On the flat side of a servo motor, a 7.5 mm power lead enters and its plugs and wires need a cover that keeps out dust and water jets (IP65). Heights are from that flat, lengths from the cover's front end. The lead's axis is 5.2 mm high. Its brass ferrule has a flange 12 mm wide, 8.4 mm high and 0.8 mm thick, with its front face at 6.6 mm, and must stand a 100 N pull forward. A 1 mm rubber pad lies underneath, to be squeezed to 0.8 mm; its bush, 12 mm wide, seals the lead from 2.1 to 5.1 mm, and an arched collar before the bush, 4.6 mm in radius about the lead's axis, fills the opening in the cover's front wall. Wires run up to 9 mm high between 12 and 43 mm. M2.5 threads lie at 16 and 42 mm, 8 mm either side of the middle. The wires carry mains-level voltage and the flat gets to about 100 °C. 50,000 a year.

Heat and live wires ask for a flame-retardant, glass-filled plastic, so the cover is moulded in PBT-GF30 V0. It is 54 x 23 mm and 10.6 mm high, with 1.6 mm walls and 3° of draft. The roof's underside is 9.8 mm above the flat, clear of the wires.

The pull is taken inside. A bulkhead 1.4 mm thick stands in front of the ferrule's flange, which bears on about 28 mm² beside the opening: under 4 MPa at 100 N. A shorter rib behind stops the lead being pushed in. The rubber bush sits between bulkhead and front wall.

The lead's openings are arches that run down to the foot. One core from below forms the whole inside, and the mould needs no slides.

Four feet, 0.8 mm high, pass through the pad and meet the metal, so the screws can't over-squeeze the rubber. The screw heads sit in slots open to the sides.

The part in CadQuery (millimetres):

```python
"""Power outlet. x runs back from its front end; z = 0 is its foot, 0.8 above the motor's flat."""

import math
import cadquery as cq

DRAFT, CORE_DRAFT = 1, 2
CLEAR = {2: 2.4, 2.5: 2.9, 3: 3.4, 4: 4.5}
PAD_T = 1
PAD_SQUEEZE = 0.2
FERRULE_D = 12
FERRULE_T = 0.8
FERRULE_PLAY = 0.1
POWER_FERRULE_L = 5
BULKHEAD_X, BULKHEAD_T, BULKHEAD_ARCH_R, BACKSTOP_H = 5.2, 1.4, 4.2, 4.5  # they hold the power lead's ferrule
FERRULE_X = BULKHEAD_X + BULKHEAD_T
OUTLET_WALL, OUTLET_DRAFT, OUTLET_ROOT_R, POCKET_W, OUTLET_BOSS_D = 1.6, 3, 0.4, 5.8, 7
OUTLET_FOOT_D = 4.8  # passes the pad and sets its squeeze
POWER_L = 54
POWER_W = 23
POWER_H = 10.6
POWER_R = 1.6
POWER_EDGE_R = 0.6
POWER_SCREWS_X, POWER_SCREW_Y, POWER_SEAT_Z, SEAM_X, SEAM_DEEP = (16, 42), 8, 7.4, 25, 0.4
RAMP_W, RAMP_X, RAMP_ANGLE = 9, 46.5, 30
POWER_LEAD_Z = 5.2
ARCH_R = 4.5


def tan(degrees):
    return math.tan(math.radians(degrees))


POWER_SCREWS = [(x, side * POWER_SCREW_Y) for x in POWER_SCREWS_X for side in (1, -1)]
PAD_H = PAD_T - PAD_SQUEEZE


def block(length, width, height, corner_r, edge_r):
    """A drafted block with rounded corners and a rounded top edge."""
    profile = cq.Sketch().rect(length, width).vertices().fillet(corner_r)
    return (
        cq.Workplane("XY", origin=(POWER_L / 2, 0, 0))
        .placeSketch(profile)
        .extrude(height, taper=OUTLET_DRAFT)
        .faces(">Z")
        .edges()
        .fillet(edge_r)
    )


def screw_slots(screws, width, z):
    """Round-ended slots from each screw out through the nearer side."""
    return (
        cq.Workplane("XY", origin=(0, 0, z))
        .pushPoints([(x, y + math.copysign(POCKET_W / 2, y)) for x, y in screws])
        .slot2D(POCKET_W + width, width, 90)
    )


def outlet_feet(screws):
    return cq.Workplane("XY").pushPoints(screws).circle(OUTLET_FOOT_D / 2).extrude(-PAD_H)


def outlet_holes(screws, seat):
    """Cored from below, through the feet and up to the screws' seats."""
    return (
        cq.Workplane("XY", origin=(0, 0, -PAD_H))
        .pushPoints(screws)
        .circle(CLEAR[2.5] / 2 + (seat + PAD_H) * tan(DRAFT / 2))
        .extrude(seat + PAD_H, taper=DRAFT / 2)
    )


def ramp(front, width):
    """The slanted recess in the power outlet's rear end."""
    side = [(front, POWER_H), (front + POWER_H * tan(RAMP_ANGLE), 0), (POWER_L + 1, 0), (POWER_L + 1, POWER_H)]
    wedge = cq.Workplane("XZ").polyline(side).close().extrude(width, both=True)
    return (
        cq.Workplane("XY", origin=(POWER_L, 0, POWER_H))
        .rect(POWER_L, width)
        .extrude(-POWER_H, taper=CORE_DRAFT)
        .intersect(wedge)
    )


def arch(radius, centre, x):
    """The opening for the power lead and its collar, so high over the foot."""
    foot = radius + centre * tan(OUTLET_DRAFT)
    return (
        cq.Workplane("YZ", origin=(x, 0, 0))
        .moveTo(radius, centre)
        .lineTo(foot, 0)
        .lineTo(-foot, 0)
        .lineTo(-radius, centre)
        .threePointArc((0, centre + radius), (radius, centre))
        .close()
    )


def power_outlet_room():
    roof = POWER_H - OUTLET_WALL
    room = (
        block(POWER_L - 2 * OUTLET_WALL, POWER_W - 2 * OUTLET_WALL, roof, 1, OUTLET_ROOT_R)
        .cut(ramp(RAMP_X - OUTLET_WALL / math.cos(math.radians(RAMP_ANGLE)), RAMP_W + 2 * OUTLET_WALL))
        .cut(screw_slots(POWER_SCREWS, POCKET_W + 2 * OUTLET_WALL, POWER_H).extrude(POWER_SEAT_Z - OUTLET_WALL - POWER_H, taper=CORE_DRAFT))
        .cut(screw_slots(POWER_SCREWS, OUTLET_BOSS_D, POWER_SEAT_Z).extrude(-POWER_SEAT_Z, taper=DRAFT))
    )
    for x, width, depth in ((BULKHEAD_X, POWER_W, roof), (FERRULE_X + FERRULE_T + FERRULE_PLAY, FERRULE_D + 2, BACKSTOP_H)):  # before and behind the ferrule's flange
        room = room.cut(
            cq.Workplane("XY", origin=(x + BULKHEAD_T / 2, 0, roof))
            .rect(BULKHEAD_T, width)
            .extrude(-depth, taper=DRAFT / 2)
        )
    return (
        room.union(outlet_holes(POWER_SCREWS, POWER_SEAT_Z))
        .union(arch(ARCH_R, POWER_LEAD_Z - PAD_H, -1).extrude(2 * OUTLET_WALL + 1))
        .union(arch(BULKHEAD_ARCH_R, POWER_LEAD_Z - PAD_H, BULKHEAD_X).extrude(BULKHEAD_T + POWER_FERRULE_L))
    )


outlet = block(POWER_L, POWER_W, POWER_H, POWER_R, POWER_EDGE_R).cut(ramp(RAMP_X, RAMP_W))

vee = SEAM_DEEP * math.sqrt(2)  # a groove for looks, across the roof and down both sides
outlet = outlet.cut(
    cq.Workplane("XY")
    .box(vee, POWER_W, vee)
    .rotate((0, 0, 0), (0, 1, 0), 45)
    .translate((SEAM_X, 0, POWER_H))
)
for side in (1, -1):
    outlet = outlet.cut(
        cq.Workplane("XY")
        .box(vee, vee, 3 * POWER_H)
        .rotate((0, 0, 0), (0, 0, 1), 45)
        .rotate((0, 0, 0), (1, 0, 0), side * OUTLET_DRAFT)
        .translate((SEAM_X, side * POWER_W / 2, 0))
    )

outlet = (
    outlet.cut(screw_slots(POWER_SCREWS, POCKET_W, POWER_H).extrude(POWER_SEAT_Z - POWER_H, taper=CORE_DRAFT))
    .union(outlet_feet(POWER_SCREWS))
    .cut(power_outlet_room())
)

result = outlet
```
